Needed: a propeller that turns clockwise, seen from above, for two of the four rotors of a toy quadcopter; 400,000 a year. It should lift 30 g at 26,500 rpm for no more than 1.5 mN m. The motor's plain 1.00 mm shaft stands 6.0 mm above the motor's face, and the fixed pod round it ends 0.7 mm above that face. The guard ring is 62.1 mm across at its narrowest. Owners replace propellers by hand, so the part must stop at the right height by itself, survive knocks, and be easy to tell from the anticlockwise type, which has two marks on each blade.

Knocks decide the material: PP bends where a stiffer plastic would snap. It is injection moulded in green.

Two blades span 55 mm, which leaves 3.5 mm to the ring at its narrowest. The chord grows to 10.2 mm at a radius of 16 mm. The blade angle falls from 25 degrees near the hub to about 10 near the tip, because the outer part moves faster. By estimate this gives 30 g for 1.4 mN m; a thrust test must confirm it. The section is an aerofoil with 0.22 mm edges, 1.0 mm thick in the middle so that the mould fills.

The hub is 5.5 mm across and 8.2 mm high. Its 0.97 mm bore presses on the shaft with 0.03 mm of interference and has a wide lead-in. The bore is 4.7 mm deep, and its floor stops on the shaft's end, which keeps the hub 0.6 mm above the pod. A second blind hole enters from the top. One raised dot on each blade marks the clockwise type.

The model, in FreeCAD:

```python
"""Propeller A. The hub's underside lies on z = 0, 1.3 mm above the motor's face; POD_TOP, MOTOR_FACE and HUB_Z are heights above the ground on which the quadcopter stands."""

import math
import FreeCAD as App
import Part
from FreeCAD import Vector

WALL = 0.7
DRAFT = 1
MARKS, MARK_PITCH, MARK_W, MARK_H = {-1: 1, 1: 2}, 1.5, 0.7, 0.25
BLADE_MARK_R = 6.5
POD_TOP = 35.2
SHAFT_D = 1
SHAFT_L = 6
MOTOR_FACE = POD_TOP - WALL
SHAFT_GRIP = 0.03
HUB_Z, HUB_H, HUB_D, HUB_NECK_D, HUB_NECK_H, HUB_DOME = 35.8, 8.2, 5.5, 4.7, 2, 2.2
BORE_DEPTH, BORE_FLOOR = MOTOR_FACE + SHAFT_L - HUB_Z, 1.2
BLADE = [                                   # radius, chord in plan, rise from trailing to leading edge, height of mid-chord, thickness
    (1, 3.8, 3, 4.1, 1), (5, 6.4, 3, 4.1, 1), (10, 9, 2.6, 4.2, 1), (16, 10.2, 2.2, 4.4, 1), (21, 9.4, 1.7, 4.6, 1), (24.5, 7.2, 1.2, 4.8, 0.95),
    (26.6, 4.2, 0.6, 5, 0.85), (27.5, 1.2, 0.2, 5.1, 0.5)]
AEROFOIL = [(0, 0), (0.025, 0.55), (0.1, 0.9), (0.35, 1), (0.65, 0.95), (0.85, 0.68), (1, 0)]
BLADE_EDGE, CAMBER = 0.22, 0.04
ORIGIN, Z_AXIS = Vector(0, 0, 0), Vector(0, 0, 1)


def lean(height, angle=DRAFT):
    """How far a drafted wall leans over a height."""
    return height * math.tan(math.radians(angle))


def outline(*points):
    """A closed face through the points (x, z); a third number is the radius of the arc that leads to its point."""
    edges = []
    for start, end in zip(points, points[1:] + points[:1]):
        a, b = Vector(start[0], 0, start[1]), Vector(end[0], 0, end[1])
        if len(end) == 3:
            chord, radius = b - a, end[2]
            sagitta = math.copysign(abs(radius) - math.sqrt(radius ** 2 - (chord.Length / 2) ** 2), radius)
            middle = (a + b) * 0.5 + Vector(-chord.z, 0, chord.x) * (sagitta / chord.Length)
            edges.append(Part.Arc(a, middle, b).toShape())
        else:
            edges.append(Part.LineSegment(a, b).toShape())
    return Part.Face(Part.Wire(edges))


def turned(*points):
    """An outline of (radius, z), revolved about z."""
    return outline(*points).revolve(ORIGIN, Z_AXIS, 360)


def pin(d, tip, root, draft=0.5):
    """A round boss or core pin on the z axis, d across at its tip and wider at its root."""
    return turned((0, tip), (d / 2, tip), (d / 2 + lean(abs(root - tip), draft), root), (0, root))


def camber_point(row, hand, share, lift=0):
    """A point of a blade's section, a share of the chord behind its leading edge, and lifted off its camber line."""
    _, chord, rise, z, _ = row
    return hand * chord * (0.5 - share), z + rise * (0.5 - share) + 4 * CAMBER * chord * share * (1 - share) + lift


def blade_side(row, hand, side):
    """The back (1) or face (-1) of a blade's section."""
    points = [Vector(row[0], *camber_point(row, hand, share, side * (BLADE_EDGE + swell * (row[4] - BLADE_EDGE)) / 2)) for share, swell in AEROFOIL]
    curve = Part.BSplineCurve()
    curve.interpolate(Points=points, Parameters=[math.sqrt(share) for share, _ in AEROFOIL])
    return curve


def shaft_bore():
    """The press fit on the motor's 1 mm shaft, with its lead-in. Its floor stops on the shaft's end and keeps the hub off the pod."""
    r = (SHAFT_D - SHAFT_GRIP) / 2
    return turned((0, -0.3), (r + 0.5, -0.3), (r, 0.3), (r, BORE_DEPTH), (0, BORE_DEPTH))


hand = -1

r, neck = HUB_D / 2, HUB_NECK_D / 2
sections = []
for row in BLADE:
    back, face = blade_side(row, hand, 1), blade_side(row, hand, -1)
    sections.append(Part.Wire([
        back.toShape(),
        Part.LineSegment(back.EndPoint, face.EndPoint).toShape(),
        face.toShape(),
        Part.LineSegment(face.StartPoint, back.StartPoint).toShape()]))
blade = Part.makeLoft(sections, True, False, False, 8)
solids = [blade, blade.rotated(ORIGIN, Z_AXIS, 180)]

middle = camber_point(BLADE[1], hand, 0.5)[1]
for k in range(MARKS[hand]):                # marks for its hand
    mark = pin(MARK_W, middle + BLADE[1][4] / 2 + MARK_H + 0.1, middle, 5).translated(Vector(BLADE_MARK_R + k * MARK_PITCH, 0, 0))
    solids += [mark, mark.rotated(ORIGIN, Z_AXIS, 180)]

hub = turned((0, 0), (neck - 0.03, 0), (neck, HUB_NECK_H - 0.2), (r, HUB_NECK_H), (r, HUB_H - HUB_DOME), (r - HUB_DOME + 0.2, HUB_H, -HUB_DOME - 0.05), (0, HUB_H))
hub = hub.rotated(ORIGIN, Z_AXIS, 90)

part = hub.multiFuse(solids).removeSplitter()
part = part.cut(shaft_bore())
part = part.cut(pin(SHAFT_D, BORE_DEPTH + BORE_FLOOR, HUB_H + 0.5))

result = part.removeSplitter()
Part.show(result)
```
